A crank drives the robot's elbow through a rod, and this part carries one end of the joint's pin in the crank. Both ends use it: 1,000 a year.

From the joint's middle outward: the bearing stack, with its sealing disc and shim, ends at 15.8 mm. The shim is nominally 0.5 mm thick and is picked in steps of 0.02 mm to suit the measured gap. The crank's lug, in ductile iron, runs from 17 to 31 and has a reamed 22 mm bore. The hardened pin is 15.01 mm across, ends at 26 and has an M6 thread 14 mm deep in its end.

The part must hold the pin without play, press on the bearing stack so that it stays clamped, and pass 7.25 kN, reversing, from pin to lug. It is fitted after the pin is in place. The outer end is exposed to spatter.

The pin has to pass through the lug first, so the lug's bore is bigger than the pin, and a sleeve fills the difference. It is turned from C45, ground inside and out. At 22.024 mm it presses into the lug, and its 15 mm bore presses on the pin, so the reversing load finds no gap.

The nose reaches 15.8 and bears on the shim. An M6 screw through the closed outer end pulls it there. The bore stops at 27, 1 mm beyond the pin's end, so its floor does not land on the pin before the nose clamps the stack. The flange could land too soon: by nominal sizes it meets the lug's face at 31 just as the nose meets the shim. So the shim is picked thick enough that the nose lands first and the flange stays just clear, and the pull goes into the stack.

At 7.25 kN the lug sees 7,250 / (22 x 14) = 24 MPa and the pin's end about 47 MPa over 10.2 mm, both low. A 30 mm flange, 3 mm thick, covers the lug's mouth, and 7 mm of steel lies under the screw's head. Paint goes on the outside only.

The part in CadQuery (millimetres):

```python
"""Crank pin cap."""

import cadquery as cq

LEAD = 0.5
LIGHT_PRESS = 0.012
CLEAR = {3: 3.4, 4: 4.5, 5: 5.5, 6: 6.6, 8: 9, 10: 11}
SHIM = 0.5
SEAL_DISC_T = 0.3
CRANK_X = 31
ROD_EYE_X = 15
PIN_D, PIN_CAP_D, PIN_FLANGE_D, PIN_FLANGE_T, PIN_X = 15, 22, 30, 3, 26

PIN_CAP_NOSE = ROD_EYE_X + SEAL_DISC_T + SHIM
PIN_CAP_FIT = PIN_CAP_D + 2 * LIGHT_PRESS


def pin_cap(face):
    """A sleeve that is tight in its lug and on the pin; its screw clamps shims, sealing discs, cones and spacer into one solid stack."""
    nose = PIN_CAP_NOSE
    return (
        cq.Workplane("XY", origin=(0, 0, nose))
        .circle(PIN_CAP_FIT / 2)
        .extrude(face - nose)
        .faces(">Z")
        .workplane()
        .circle(PIN_FLANGE_D / 2)
        .extrude(PIN_FLANGE_T)
        .faces("<Z or >Z")
        .edges()
        .chamfer(LEAD)
        .faces("<Z")
        .workplane()
        .cboreHole(CLEAR[6], PIN_D, PIN_X + 1 - nose)
        .faces("<Z")
        .edges(cq.selectors.RadiusNthSelector(0))
        .chamfer(0.3)
    )


result = pin_cap(CRANK_X)
```
